In a solar combiner box four negative leads meet in a brass bar. This part holds the bar on a plastic mounting plate and keeps fingers off it. The datum is the bar's middle, on the plate; X is right, Y up.

- Bar: 31 (X) x 10 (Y) x 13 mm high. M5 screws at X = −10, 0 and 10 are driven from the front and end up to 1 mm above it.
- Leads enter the bar from below at X = −10 and 0, two to a hole in a twin ferrule. The outgoing lead, 16 mm² in a ferrule with a collar about 9 mm thick, enters its right end. All three axes are 4.7 mm above the bar's rear face.
- Fixing screws with 8 mm heads sit at X = ±21.5, Y = −11.5.
- Catches of the devices above move down to Y = 7.2; leads cross more than 23 mm above the plate.
- The bar carries up to 60 A at 500 V, in air of 60 °C.
- A 12 mm test finger must not touch live metal.
- Volume: 30,000 a year.

The screws clamp the leads inside the brass, so the housing only has to locate, insulate and cover. I mould it in flame-retardant, glass-filled nylon, which stays stiff beside a warm bar.

The bar slides in from the right, into a pocket closed at the left. The pocket tapers by 0.5° so that its slide can be drawn, and the play grows from 0.15 mm at the closed end to about 0.4 mm at the bar's other end. The housing runs 6.5 mm past the bar as a hood round the outgoing lead. Its mouth is 11 mm wide and 14 mm high, and empty it would let the test finger's tapered tip through to the bar. The lead's collar leaves a gap of only about 4 mm, which the tip enters by 2 to 3 mm. So the box must be switched off and all its strings unplugged before that lead is taken out.

Below the bar a shroud covers 12.5 mm of the incoming leads. They share one inlet 21 mm wide but only 7.4 mm high. The rest of the shroud is hollow, to avoid thick lumps. Only between the hollow and the screw holes does up to 4.2 mm remain, and a slight sink there harms neither fit nor insulation. A second slide forms the inlet and the hollow.

Wells bring the screw openings to 22.5 mm above the plate. The screws lie at least 7 mm down, behind holes of 5.4 mm. The ears stand beside the shroud and leave the outlet free.

CAD program (build123d, mm):

```python
"""Negative block."""

from math import radians, tan
from build123d import *

RIB_DRAFT = 0.5
SHELL = 1.5
SCREW = 5
BLOCK_SKIRT = 17.5
BLOCK_H = 23
SHROUD_L = 13
EAR_X = 21.5
EAR_Y = -11.5
EAR_T = 2.5
BAR_L = 31
BAR_W = 10
BAR_H = 13
BAR_PITCH = 10
BAR_BORE_Z = 4.7
BAR_PLAY = 0.15
OUTLET_HOOD = 6.5
BAR_Z = 1.5
WELL_H = 22.5
INLET_H = 7.4
BAR_SCREWS = [(i * BAR_PITCH, 0) for i in (-1, 0, 1)]
CUT = Mode.SUBTRACT


def pull(amount, mode=Mode.ADD, angle=RIB_DRAFT):
    """Extrudes the last sketch with draft: it narrows as it goes."""
    plane = BuildPart._get_context().pending_face_planes[0]
    neutral = Plane(plane.origin, z_dir=plane.z_dir * amount)
    for solid in extrude(amount=amount, dir=plane.z_dir, mode=Mode.PRIVATE).solids():
        sides = [f for f in solid.faces() if abs(f.normal_at().dot(neutral.z_dir)) < 0.01]
        add(solid.draft(sides, neutral, angle), mode=mode)


def level(z):
    return Plane.XY.offset(z)


def span(x0, x1, y0, y1, mode=Mode.ADD):
    """A rectangle between two corners."""
    with Locations(((x0 + x1) / 2, (y0 + y1) / 2)):
        Rectangle(abs(x1 - x0), abs(y1 - y0), mode=mode)


def bar_pocket():
    """It opens to the right, where the bar goes in and the outlet's ferrule after it."""
    play = BAR_PLAY + (BAR_L + OUTLET_HOOD) * tan(radians(RIB_DRAFT))
    with BuildPart() as pocket:
        with BuildSketch(Plane.YZ.offset(BAR_L / 2 + OUTLET_HOOD)):
            span(-BAR_W / 2 - play, BAR_W / 2 + play, BAR_Z - play, BAR_Z + BAR_H + play)
        pull(-BAR_L - OUTLET_HOOD - BAR_PLAY)
    return pocket.part


def shroud_pockets():
    """The low inlet of the twin ferrules and the blind hollow round it, both open downward."""
    half, axis, right = BAR_L / 2, BAR_Z + BAR_BORE_Z, BAR_PITCH / 2 + 0.5
    with BuildPart() as pockets:
        with BuildSketch(Plane.XZ.offset(BLOCK_SKIRT)):
            span(-half, right, axis - INLET_H / 2, axis + INLET_H / 2)
        pull(BAR_W / 2 - BLOCK_SKIRT)
        with BuildSketch(Plane.XZ.offset(BLOCK_SKIRT)):
            span(-half, half, SHELL, BLOCK_H - SHELL)
            span(-half, right + SHELL, 0, axis + INLET_H / 2 + SHELL, CUT)
        pull(BAR_W / 2 + SHELL + 0.4 - BLOCK_SKIRT)
    return pockets.part


half, side, roof = BAR_L / 2 + SHELL, BAR_W / 2 + SHELL + 0.3, BAR_Z + BAR_H + 0.3
with BuildPart() as block:
    with BuildSketch():
        span(-half, BAR_L / 2 + OUTLET_HOOD, -side, side)
    pull(roof + SHELL)
    with BuildSketch():  # shroud over the wire ends
        span(-half, half, -BLOCK_SKIRT, SHROUD_L - BLOCK_SKIRT)
    pull(BLOCK_H)
    with BuildSketch():  # ears
        with Locations((0, EAR_Y)):
            SlotCenterToCenter(2 * EAR_X, 10)
            with GridLocations(2 * EAR_X, 0, 2, 1):
                Circle(2.25, mode=CUT)
    extrude(amount=EAR_T)
    with BuildSketch(level(roof + 1)):  # wells round the screws
        with Locations(*BAR_SCREWS):
            Circle(4)
            span(-4, 4, -side, 0)
    pull(WELL_H - roof - 1)
    with BuildSketch(level(BLOCK_H)):
        with Locations(*BAR_SCREWS):
            Circle(SCREW / 2 + 0.2)
    pull(roof - 0.5 - BLOCK_H, CUT)
    add([bar_pocket(), shroud_pockets()], mode=CUT)

result = block.part
```
